At least 170 kg of dead weight must stand at the back of a reach truck, so that it doesn't tip when its mast is run out. It stands on a steel deck 25 mm thick, held from below by two M16 screws 110 mm each side of the centreline. The free space above the deck is 700 mm wide, 500 mm high and 85 mm deep, with the screw line 43 mm behind its front. Knocks against racking reach 10 m/s² fore and aft; 100 trucks are built a year.

170 kg of steel is 21.7 litres, and the space holds 29.7, so plain steel will do and lead isn't needed. One slab of S235, 660 × 480 × 70 mm, weighs 174 kg. It's flame-cut from plate; a casting would need a pattern for a shape that is only a block.

The slab stands on its long edge, centred on the screws, which leaves 8 mm free in front and 7 mm behind. The two top corners are rounded to 40 mm.

In a knock the weight pulls with 1.74 kN at 240 mm height, or 418 Nm. Its own weight on the 70 mm base holds back 60 Nm. The rest, over 35 mm, puts about 5 kN on each screw, which is little for an M16. The holes in the lower edge are threaded 32 mm deep, so a 50 mm screw through the deck engages 25 mm.

A plain slab would have nothing to lift it by, though its 174 kg must hang from a hoist until both screws are tight. So the middle of its top edge has an M16 thread, 32 mm deep, for an eyebolt, which carries 700 kg in a straight lift. The eyebolt comes out afterwards, as only 20 mm is free above the slab.

The model, in CadQuery:

```python
"""Rear ballast."""

import cadquery as cq

UPRIGHT = (660, 480)
UPRIGHT_T = 70
UPRIGHT_BOLT_X = (-110, 110)
PITCH = {16: 2}


def blind_taps(workplane, m, depth):
    """Blind tapped holes, drilled three pitches past the thread."""
    return workplane.cboreHole(m - PITCH[m], m, depth, depth + 3 * PITCH[m])


slab = (
    cq.Workplane("XY")
    .box(UPRIGHT[0], UPRIGHT_T, UPRIGHT[1], centered=(True, True, False))
    .edges("|Y and >Z")
    .fillet(40)
)
slab = blind_taps(
    slab.faces("<Z").workplane(origin=(0, 0, 0)).pushPoints([(x, 0) for x in UPRIGHT_BOLT_X]), 16, 32
)
slab = blind_taps(slab.faces(">Z").workplane(origin=(0, 0, UPRIGHT[1])), 16, 32)  # for the eyebolt by which it is lifted

result = slab
```
